This part closes the underside of a rainproof, wall-hung meter cabinet. Measure from the cabinet's lower left back corner, x to the right.

- Side walls: inside faces at x 1.5 and 564.5, stepping in to 6 and 560 from 168.6 mm deep. Back wall: inside face at 1.5 mm.
- Covers lie on a plane 205.5 mm deep, on upright flanges at x 4.5–26, 173–194, 202.5–224 and 540–561.5.
- A divider and a gutter strip stand on this part, their ends 4 mm up. The divider's rear flange covers x 202.5–222.5.
- The rain gutter between them, x 194–202.5 and forward of 183 mm, must empty outside. The room to its right must drain too.
- A 1.5 mm blank cover is located sideways by its slot, x 268–295, 2.25–5.75 mm up.

Tenants' conduits enter left of the gutter through holes of 64, 76 and 92 mm, each shut until used. We need 2,000 a year.

The floor has to meet three walls, carry water out and offer three conduit entries. I use 1.5 mm galvanised sheet, punched on a turret because that also forms the knockouts, then folded, spot welded in and powder coated with the cabinet.

Flanges 20 mm high give room for the welds. The side flanges stop 3 mm behind the step in the walls, and the floor ahead of them narrows to x 7.5–558.5. The rear flange is interrupted for the divider's. The front flanges fill the openings between the uprights with 2 mm free at each end, flush with the covers' seat.

An 8.5 mm wide notch, open at the front, lets the gutter empty straight down. Three 6 mm holes drain the right-hand room. The knockouts are set 1.2 mm inward, and their rims are sheared through except at three ties, 3 mm wide and 0.3 mm thick, which hold each one shut until it is struck. An unbroken web of that thickness would leave 87 mm² to tear round the largest disc; the ties leave 2.7 mm². At a shear strength of 200 MPa each tie bears about 180 N, enough against a chance push but not against a hammer. Two opposite ties would let the disc swing about the line between them at a light touch.

A 25 mm tongue enters the blank's slot with 1 mm free at each side and ends 0.3 mm short of its outer face.

CAD program (CadQuery, mm):

```python
"""Bottom wall. Origin on its underside, 2.5 above the cabinet's lower left back corner; Z is up, and the front is at -Y."""

import math
import cadquery as cq

T = 1.5  # sheet, and the inside radius of its short bends
BEND = 2 * T  # what such a bend takes of each outer face
WIDTH = 566
FACE = 207  # outer face of the covers
SEAT = FACE - T  # front of the flanges that they lie on
NECK, NECK_D, JOGGLE = 4.5, 181, 20  # the sides step in under the covers' flanges: step, depth, angle
SHOULDER_D = NECK_D - NECK / math.tan(math.radians(JOGGLE))
FLANGE_X = 26  # inner edge of the front flanges
LAP = 20
DIVIDER_X, DIVIDER_FLANGE_X = 202.5, 224
GUTTER_X = 194
GUTTER_FLANGE_X = 173
GUTTER_D = 183
FLOOR_KNOCKOUTS = [(60, 58, 92), (148, 138, 76), (52, 161, 64)]  # x, depth, hole for 3, 2 1/2 and 2 in conduit
KNOCKOUT_STEP = 1.2
KNOCKOUT_GAP = 0.1  # sheared rim, taken off the disc so that the hole keeps its size
TIES, TIE_W = 3, 3  # they hold each disc; two would let it swing
DRAIN, DRAINS = 6, [(290, 20), (530, 20), (530, 185)]
TONGUE_X, TONGUE_W = 281.5, 25


def block(xs, ys, zs):
    size = (xs[1] - xs[0], ys[1] - ys[0], zs[1] - zs[0])
    return cq.Workplane("XY", origin=(xs[0], ys[0], zs[0])).box(*size, centered=False)


def flange(x0, x1, y, end):
    """Angle with its bend along X: upright with its outer face at y, and a foot that reaches to end."""
    inner = y + math.copysign(T, end - y)
    middle = (x0 + x1) / 2
    return (
        cq.Workplane("YZ", origin=(x0, 0, 0))
        .polyline([(y, LAP), (y, 0), (end, 0), (end, T), (inner, T), (inner, LAP)])
        .close()
        .extrude(x1 - x0)
        .edges(cq.selectors.NearestToPointSelector((middle, y, 0)))
        .fillet(BEND)
        .edges(cq.selectors.NearestToPointSelector((middle, inner, T)))
        .fillet(T)
    )


edge, front = T + BEND, BEND - SEAT

# Floor with its two upright sides
sides = (BEND - SHOULDER_D, -edge)
wall = block((T, WIDTH - T), sides, (0, LAP)).edges("|Y and <Z").fillet(BEND)
wall = wall.cut(block((2 * T, WIDTH - 2 * T), sides, (T, LAP)).edges("|Y and <Z").fillet(T))
wall = wall.union(block((NECK + BEND, WIDTH - NECK - BEND), (front, -edge), (0, T)))

for x0, x1 in ((edge + T, DIVIDER_X - 4), (DIVIDER_X + LAP + 4, WIDTH - edge - T)):
    wall = wall.union(flange(x0, x1, -T, -LAP))
for x0, x1 in (
    (FLANGE_X, GUTTER_FLANGE_X),
    (DIVIDER_FLANGE_X, TONGUE_X - TONGUE_W / 2),
    (TONGUE_X + TONGUE_W / 2, WIDTH - FLANGE_X),
):
    wall = wall.union(flange(x0 + 2, x1 - 2, -SEAT, LAP - SEAT))

# The tongue enters the slot of the bottom blank
wall = wall.union(block((TONGUE_X - TONGUE_W / 2, TONGUE_X + TONGUE_W / 2), (0.3 - FACE, front), (0, T)))
wall = wall.cut(cq.Workplane("XY").pushPoints([(x, -d) for x, d in DRAINS]).circle(DRAIN / 2).extrude(T))
wall = wall.cut(block((GUTTER_X, DIVIDER_X), (-SEAT, 2 - GUTTER_D), (0, T)))  # the gutter drains here

for x, d, size in FLOOR_KNOCKOUTS:
    hole = cq.Workplane("XY", origin=(x, -d, 0)).circle(size / 2).extrude(T)
    raised = cq.Workplane("XY", origin=(x, -d, KNOCKOUT_STEP))
    disc = raised.circle(size / 2 - KNOCKOUT_GAP).extrude(T)
    ties = raised.polarArray(size / 2, 90, 360, TIES).rect(TIE_W, TIE_W).extrude(T - KNOCKOUT_STEP)
    wall = wall.cut(hole).union(disc.union(ties))

result = wall
```
